A toy figure's arm has to turn all the way round on a fixed shoulder peg, stay where a child leaves it, and come off and go back on without tools. The peg is 4.0 mm across and lies in a gap 1.8 mm wide between the body's flat side and a round button, 6.1 across and 1.95 wide; taking the body's side as zero, nothing may reach further out than 5.25 mm. The hand carries a 2 g accessory by its 3.2 mm bar, forward of the body, and 30,000 arms of this hand are needed a year.

Both ends have to snap and then grip, so the arm is one injection moulding in ABS, which stands the repeated bending.

At the shoulder an open clip, 1.6 mm wide, leaves 0.1 mm on each side of the gap. Its 3.88 mm bore is sprung 0.12 mm by the peg, and its 3.6 mm mouth spreads 0.4 mm to pass over. The accessory asks 0.0196 N × 11.0 mm = 0.22 mN·m; I estimate 3.4 from the clip, to be tested.

A 3.2 mm round rod slopes down, turns level at the elbow and leans outward by 5.5 degrees. It is cut away round the button. The hand is 5.0 mm across and centred so that it clears the body's side by 0.1 mm all the way round. It grips the bar in a 3.1 mm bore, behind a 2.9 mm mouth.

CAD program (build123d, mm):

```python
"""Left arm.

The origin lies on the peg's axis at the clip's inner face, 0.1 mm out from the body's side.
X points outward, Y to the rear and Z up.
"""

from functools import cache
from math import cos, radians, sin, tan
from build123d import *

BAR_D = 3.2
CLIP_SPRUNG = 0.12
PLAY = 0.1
WALL = 1.1
PEG_D = 4.0
BUTTON_D = 6.1
CLIP_W, CLIP_MOUTH, CLIP_TIP_R = 1.6, 3.6, 0.2
ROD_D, ROD_SLOPE, ROD_SPLAY, ELBOW_R = 3.2, 43, 5.5, 1.8
HAND_D, HAND_H, HAND_GAPE, FINGER_R = 5.0, 4.4, 108, 0.8
HAND_BORE, HAND_MOUTH = BAR_D - 0.1, 2.9
HAND_X, HAND_REACH, HAND_DROP = 2.5, 10.2, 4.05
UPWARD = (Align.CENTER, Align.MIN)


def arm_plane():
    """The upright plane of the arm's rod, splayed outward toward the hand."""
    splay = radians(ROD_SPLAY)
    return Plane((HAND_X - HAND_REACH * tan(splay), 0, 0), x_dir=(sin(splay), -cos(splay), 0), z_dir=(-cos(splay), -sin(splay), 0))


def hand_opening():
    """The hand's grip for a 3.2 bar, and its mouth."""
    with BuildSketch() as opening:
        with Locations((HAND_X, -HAND_REACH)):
            Circle(HAND_BORE / 2)
            spread = HAND_D / 2 * tan(radians(HAND_GAPE / 2))
            Polygon((0, 0), (-spread, -HAND_D / 2), (spread, -HAND_D / 2), align=None)
    return opening.sketch


@cache
def make_left_arm():
    with BuildPart() as hand:
        with BuildSketch(Plane.XY.offset(-HAND_DROP)):
            with Locations((HAND_X, -HAND_REACH)):
                Circle(HAND_D / 2)
            add(hand_opening(), mode=Mode.SUBTRACT)
        extrude(amount=HAND_H / 2, both=True)
        fillet(hand.edges().filter_by(GeomType.LINE).filter_by(Plane.XY), FINGER_R)
    with BuildLine(arm_plane()) as bone:
        FilletPolyline((0, 0), (HAND_DROP / tan(radians(ROD_SLOPE)), -HAND_DROP), (HAND_REACH - BAR_D / 4, -HAND_DROP), radius=ELBOW_R)
    path = bone.wire()
    root = Plane(path @ 0, x_dir=arm_plane().z_dir, z_dir=path % 0)
    with BuildPart() as arm:
        with BuildSketch(root):
            Circle(ROD_D / 2)
        sweep(path=path)
        # The rod clears the torso's button
        with BuildSketch(Plane.YZ.offset(CLIP_W)):
            Circle(BUTTON_D / 2 + 1.5 * PLAY)
        extrude(amount=ROD_D, mode=Mode.SUBTRACT)
        with BuildSketch(Plane.YZ):
            Circle((PEG_D + WALL) / 2)
        extrude(amount=ROD_D, both=True, mode=Mode.SUBTRACT)
        # The clip springs over the peg
        with BuildSketch(Plane.YZ) as clip:
            Circle(BUTTON_D / 2)
            Circle((PEG_D - CLIP_SPRUNG) / 2, mode=Mode.SUBTRACT)
            Rectangle(CLIP_MOUTH, BUTTON_D, align=UPWARD, mode=Mode.SUBTRACT)
            fillet(clip.vertices().group_by(Axis.Y)[-1], CLIP_TIP_R)
        extrude(amount=CLIP_W)
        add(hand.part)
        with BuildSketch(Plane.XY.offset(-HAND_DROP)):
            add(hand_opening())
            with Locations((HAND_X, -HAND_REACH)):
                Rectangle(HAND_MOUTH, HAND_D, align=(Align.CENTER, Align.MAX))
        extrude(amount=HAND_H, both=True, mode=Mode.SUBTRACT)
    return arm.part


result = make_left_arm()
```
